Design the outer body of a folding rotor blade that turns anticlockwise seen from above. It closes round a finished core of glass-filled nylon. The core is a thin blade up to 4.4 mm thick, with a 27 mm ring round an 18 mm metal insert at the pivot, a 34 mm web 4.6 mm thick round the ring, a gate pad that ends 17.4 mm inward of the pivot, and four pips that reach the surface.

Datum: the pivot axis, 42 mm from the rotor's. The hub leaves 16.4 mm of height for the blade. Its central block has a flat face 20.5 mm from the pivot and 32 mm wide, and the blade must swing 97 degrees each way past it, where the block's corners stop the shank. The tip may reach 610 mm from the rotor's axis.

The rotor turns at up to 2,800 rpm, where the whole blade pulls 6 kN at the pivot. Structure is checked at 290 N of lift a blade. It flies in rain and chemical mist. 2,000 a year.

The body is moulded over the core in the same glass-filled nylon, so the two fuse. Splitting the blade this way keeps the skin to about 4.4 mm along the blade, where a solid root would be 13 mm thick. Round the eye it is locally 5.7 mm deep, and the first mouldings should be cut open there to look for voids.

The eye is 40 mm across, which clears the hub's block by 0.5 mm as the blade swings. It is 16 mm high, which leaves 0.4 mm for scatter and swelling. Beside the insert, 6,000 N / (22 x 16 mm) is 17 MPa on average. If the insert loses its bond, the edge of its hole sees about 2.8 times that, 48 MPa, where the moist nylon breaks at about 100 MPa.

Outside the root, the shank turns into a cambered aerofoil. Its chord is widest at 87 mm, 230 mm from the rotor's axis, and narrows to 40 mm at the tip, at 603 mm. The pitch falls from about 19 degrees at 175 mm to 8 at the tip, because the tip moves faster. The thickness is near a tenth of the chord as far as 545 mm, and 7% of it at the tip, against flutter. That and the 290 N still need testing.

The model, in CadQuery:

```python
"""Anticlockwise blade. The second shot, which fuses to the core all round."""

from math import radians, tan
import cadquery as cq

SIDES = (1, -1)
BLADE_PIVOT = 42
BLADE_T = 16
BLADE = [(48, 18.2, 0, -18.2, 0, 13.2), (64, 18.6, 0.3, -19, -0.4, 13), (82, 20, 2.2, -28, -4.5, 11.2), (105, 23, 5, -43, -9, 9.6), (135, 27, 8, -49, -15, 9), (175, 30, 9.5, -52, -19.5, 8.8),
         (230, 31, 9.5, -52, -17, 8.6), (300, 29, 8, -49, -12.5, 8.2), (370, 27, 7, -43.5, -8.5, 7.5), (440, 24.5, 5.9, -37.5, -5.7, 6.5), (500, 22, 5, -32, -4, 5.4),
         (545, 20.3, 4.5, -27.7, -2.9, 4.4), (580, 18.9, 4.2, -24.3, -2.1, 3.5), (603, 18, 4, -22, -1.6, 3)]  # about a tenth of the chord thick from 135 to 545, against flutter below 3,200 rpm, which is still to be tested
CAMBER = 0.075
FLAT_CHORD = 29.2
SHANK_END = 100
ROOT_D = 40
INSERT_D = 18
CORE_T, CORE_SHARE, CORE_NOSE, CORE_TAIL, CORE_RING, CORE_WEB, CORE_PIP = 4.4, 0.46, 3, 2.4, 27, 34, (6, 3)  # the blade's first shot
CORE_STATIONS, PIP_STATIONS, GATE_STUB = BLADE[:-2], [BLADE[k] for k in (5, 7, 9, 10)], 0.1


def shank_share(radius):
    """Toward the root the section fills out into a shank."""
    return min(max((SHANK_END - radius) / 36, 0), 1)


def mean_line(station, t, core=False):
    """A point of the cambered line between a section's edges; the core leaves room for the skin before and behind it."""
    radius, lead_y, lead_z, trail_y, trail_z, thick = station
    chord = lead_y - trail_y
    if core:
        t = (1 - t) * CORE_NOSE / chord + t * (1 - CORE_TAIL / thick + 0.08 * shank_share(radius))
    return cq.Vector(radius - BLADE_PIVOT, lead_y - chord * t, lead_z + (trail_z - lead_z) * t + CAMBER * (chord - FLAT_CHORD) * (1 - shank_share(radius)) * 4 * t * (1 - t))


def aerofoil(station, core=False):
    """A cambered section with a land on its trailing edge."""
    shank, thick = shank_share(station[0]), min(CORE_T, CORE_SHARE * station[-1]) if core else station[-1]
    nose, land = mean_line(station, 0, core), 0.5 + 1.3 * shank
    fullness = [(t, wing + (bar - wing) * shank) for t, wing, bar in ((0.03, 0.52, 0.56), (0.12, 0.9, 0.9), (0.3, 1, 1), (0.55, 0.74, 0.97), (0.8, 0.35, 0.84), (1, 0, 0))]
    upper, lower = ([mean_line(station, t, core) + cq.Vector(0, 0, side * max(full * thick / 2, land)) for t, full in fullness] for side in SIDES)
    knots = [0, 0.08, 0.2, 0.38, 0.6, 0.82, 1]
    return cq.Wire.assembleEdges([
        cq.Edge.makeSpline([nose, *upper], parameters=knots),
        cq.Edge.makeLine(upper[-1], lower[-1]),
        cq.Edge.makeSpline([nose, *lower], parameters=knots),
    ])


def bulged(d, half):
    """A round that draws both ways from its middle."""
    end = d / 2 - half * tan(radians(1.2))
    return (
        cq.Workplane("XZ")
        .polyline([(0, -half), (end, -half), (d / 2, 0), (end, half), (0, half)])
        .close()
        .revolve(360, (0, 0, 0), (0, 1, 0))
    )


def blade_form():
    """The anticlockwise blade, solid from root to tip; its mirror image turns clockwise."""
    return (
        cq.Workplane(obj=cq.Solid.makeLoft([aerofoil(station) for station in BLADE]))
        .union(bulged(ROOT_D, BLADE_T / 2))
        .cut(cq.Workplane("XY").circle(INSERT_D / 2).extrude(BLADE_T, both=True))
    )


def cut_core(body, stub):
    """A thin blade, on a web and a ring round the pivot."""
    pad_x0, pad_x1 = -CORE_WEB / 2 - 0.3 - stub, -CORE_RING / 2 - 1
    pad = cq.Workplane("XY").box(pad_x1 - pad_x0, 4, 2.8).translate(((pad_x0 + pad_x1) / 2, 0, 0))
    return (
        body.cut(cq.Workplane(obj=cq.Solid.makeLoft([aerofoil(station, core=True) for station in CORE_STATIONS])))
        .cut(bulged(CORE_WEB, CORE_T / 2 + 0.1))
        .cut(bulged(CORE_RING, BLADE_T / 2))
        .cut(pad)  # pad of the gate, and what is left of its sprue
    )


def core_pip(station):
    """Stands on both faces of the second mould, and keeps the core in its middle."""
    return (
        cq.Workplane("XY", origin=mean_line(station, 0.3, core=True).toTuple())
        .rect(*CORE_PIP)
        .extrude(BLADE_T / 2, both=True, taper=1.2)
    )


blade = cut_core(blade_form(), GATE_STUB)
for station in PIP_STATIONS:
    blade = blade.cut(core_pip(station))

result = blade
```
